Four wooden legs carry an outdoor cat house over wet paving or soil, and each needs a foot, 8,000 a year, that keeps water out of its end grain. A leg is 18 x 30 mm with corners rounded 1.5 mm, ends 2 mm above the ground and brings down up to 250 N. The foot is pushed on by hand by the buyer, must stay on when the house is lifted and moved, and may reach up to 74 mm, where the body begins.

A soft cup that grips by stretching needs no screw into the end grain. I mould it in black TPE, which stands water and does not slide easily on paving.

The sole is 2 mm thick, as the leg's end requires, and sees about 0.5 MPa. The cup is 22 mm high with walls of about 2 mm. Its inside is 0.2 mm a side smaller than the leg, so it stretches over it.

Two rings inside, at 9 and 18 mm, stand a further 0.4 mm in. They slope on top, so the leg slides in, and are square below, so they bite when the cup is pulled. They are undercuts, but shallow enough for soft TPE to be stripped off the core.

The cup keeps out water from the ground, but not rain that runs down the leg. A stretched cup presses on the leg's corners and hardly on its flats, so rain seeps past the rings, and with no drain it stands against the end grain. A hole in the sole would let in water from the paving. So the foot alone does not meet the need, and I ask the designer of the legs to seal each leg's end and its lowest 25 mm, a little more than the 20 mm that the cup covers, with two coats of waterproof epoxy on the bare wood, before it is painted. The coats add about 0.2 mm a side, which the soft cup takes by stretching a little more.

The outside has 1° of draft towards the sole, and a 2 mm radius round the bottom edge. The mould parts at the rim.

The part in CadQuery (millimetres):

```python
"""Foot cap, for a leg whose end is sealed with epoxy."""

import cadquery as cq

frame_w, frame_t, ease = 30, 18, 1.5
cap_h, cap_wall, cap_round = 22, 2, 2
cap_floor, cap_grip, cap_draft = 2, 0.2, 1
barb_at, barb_h, barb_grip = (9, 18), 2, 0.6  # two rings that bite on the leg


def rounded_rect(width, height, radius):
    return cq.Sketch().rect(width, height).vertices().fillet(radius)


outline = rounded_rect(frame_w + 2 * cap_wall, frame_t + 2 * cap_wall, ease + cap_wall)
bore = rounded_rect(frame_t - 2 * cap_grip, frame_w - 2 * cap_grip, ease)  # stretches over the leg
leg = rounded_rect(frame_t, frame_w, ease)
bite = rounded_rect(
    frame_t - 2 * barb_grip, frame_w - 2 * barb_grip, ease + cap_grip - barb_grip
)

# drawn at the rim, facing down, so that the draft narrows the cap towards its foot
cap = (
    cq.Workplane("YX", origin=(0, 0, cap_h))
    .placeSketch(outline)
    .extrude(cap_h, taper=cap_draft)
    .faces("<Z")
    .edges()
    .fillet(cap_round)
)
cap = cap.cut(
    cq.Workplane("XY", origin=(0, 0, cap_floor)).placeSketch(bore).extrude(cap_h)
)

for z in barb_at:
    level = cq.Workplane("XY", origin=(0, 0, z))
    barb = level.placeSketch(leg).extrude(barb_h)
    opening = level.placeSketch(bite, bore.moved(cq.Location((0, 0, barb_h)))).loft()
    cap = cap.union(barb).cut(opening)

result = cap
```
